In a pallet truck's lift linkage, a turning tube pushes a rod in each fork. Each rod's eye hangs on a pin between two identical short levers on the tube. This is that lever.

- The tube is 60 mm outside. The pin is 20 mm in diameter, its axis 52 mm from the tube's.
- The rod pushes with up to 37 kN, within 26° of square to the lever, shared by two levers.
- The eye is 30 mm wide and needs about 1 mm of play each side.
- Above and to the sides, the space is free within 50 mm of the tube's axis. With the forks down, the pin is 53 mm above the floor, and 25 mm of ground clearance must remain.
- The tube turns 37° each lift, many times an hour.
- The pin must pass both levers freely.
- 800 a year.

Half of 37 kN at 52 mm is 18.5 kN and at most 960 N m per lever. A laser-cut plate of 15 mm S355 carries it, slipped over the tube and welded all round. A hole of 60.2 mm centres it there.

The outline is a 40 mm radius round the tube and a 20 mm radius round the pin, joined by tangents. That leaves 9.9 mm of metal round either hole. The weakest place is the edge in front of the pin: 18,500 / (2 x 9.9 x 15) = 62 MPa in shear. Bending where the plate leaves the tube stays below 50 MPa. With the forks down, the 20 mm end still clears the floor by 33 mm.

Welding would spoil a close hole, so it is drilled 20.25 mm and the two levers of a pair are held on one mandrel while they are welded. Tumbling takes off the cut edges first.

The model, in CadQuery:

```python
"""Crank finger, drawn lying flat: the tube's axis is z, and the pin lies toward +x."""

from math import acos, cos, degrees, radians, sin
import cadquery as cq

LUG = 15  # the plate's thickness
CRANK_TUBE = 60
FINGER = 52
PIN = 20
LUG_PLAY = 0.25


def polar(at, length, angle):
    return (at[0] + length * cos(radians(angle)), at[1] + length * sin(radians(angle)))


def lever(hub, length, end, bore, t):
    """A plate that is welded on the crank tube."""
    angle = degrees(acos((hub - end) / length))  # where the straight flanks touch both rounds
    return (
        cq.Workplane("XY")
        .moveTo(*polar((0, 0), hub, angle))
        .threePointArc((-hub, 0), polar((0, 0), hub, -angle))
        .lineTo(*polar((length, 0), end, -angle))
        .threePointArc((length + end, 0), polar((length, 0), end, angle))
        .close()
        .moveTo(0, 0)
        .circle((CRANK_TUBE + 0.2) / 2)
        .moveTo(length, 0)
        .circle(bore / 2)
        .extrude(t / 2, both=True)
    )


def make_crank_finger():
    return lever(40, FINGER, 20, PIN + LUG_PLAY, LUG)


result = make_crank_finger()
```
